A robot reads codes on the floor with a camera in the middle of its chassis. This part frames the opening from below and is meant to keep side light off the code.

Heights are from the floor, and the opening's centre is the datum.

- Base plate: underside at 25.65 mm, 6.35 mm thick, with a 90 mm hole and M5 threads on a 104 mm square.
- Camera: lens at 85 mm, on the centre line, with a ring light round it. It must see a circle of 100 mm on the floor.
- No reflection of the ring light may reach the lens.
- Ground clearance: at least 12 mm, screws included.
- Floor dust, -10 to 45 °C.
- One per robot, 200 robots a year.

Any glass under the camera would mirror its ring light, so the window stays an open hole. I make it 90 mm, like the one in the base plate. From a lens at 85 mm, that edge lets the camera see about 110 mm of floor, against the 100 mm asked for.

The thickness sets how wide a gap is left for light scattered under the base plate. With 9.53 mm plate the lip ends 16.1 mm above the floor instead of 25.65, and still keeps 4 mm over the required clearance. It becomes the lowest part of the body, so it will be the first to touch if the floor is bad. It can be changed with four screws.

The lip doesn't stop direct light from the side. The body's sides, 430 mm from the centre and as low as the base plate, already keep that below 3.4° at the middle of the code, and such a ray passes the bezel's outer edge less than 4 mm above the floor. No lip with 12 mm of clearance reaches so low, so the camera still has to be tried with a low lamp beside the robot.

The outline is a 126 mm square with 5 mm corners, which leaves 11 mm outside the screws. Their heads are countersunk from below, so nothing hangs under the lip. Laser-cut 5052 doesn't rust down there, and dark paint keeps the bore from shining.

The model, in CadQuery:

```python
"""Reader bezel. z = 0 is its underside, 16.12 mm above the floor, and z points up."""

import cadquery as cq


def corners(across, along, centre=(0, 0)):
    return [(centre[0] + i * across / 2, centre[1] + j * along / 2) for i in (-1, 1) for j in (-1, 1)]


T_PLATE = 9.53
CLEAR = {3: 3.4, 4: 4.5, 5: 5.5, 6: 6.6, 8: 9, 10: 11}
SINK = 2.24  # ISO 10642 head diameter over thread diameter
BEZEL_W = 126
BEZEL_WINDOW, BEZEL_SCREWS = 90, corners(104, 104)  # open, so that nothing mirrors the reader's ring light


bezel = (
    cq.Workplane("XY")
    .box(BEZEL_W, BEZEL_W, T_PLATE, centered=(True, True, False))
    .edges("|Z")
    .fillet(5)
    .faces("<Z")
    .workplane(origin=(0, 0, 0))
    .hole(BEZEL_WINDOW)
    .pushPoints(BEZEL_SCREWS)
    .cskHole(CLEAR[5], SINK * 5, 90)
)

result = bezel
```
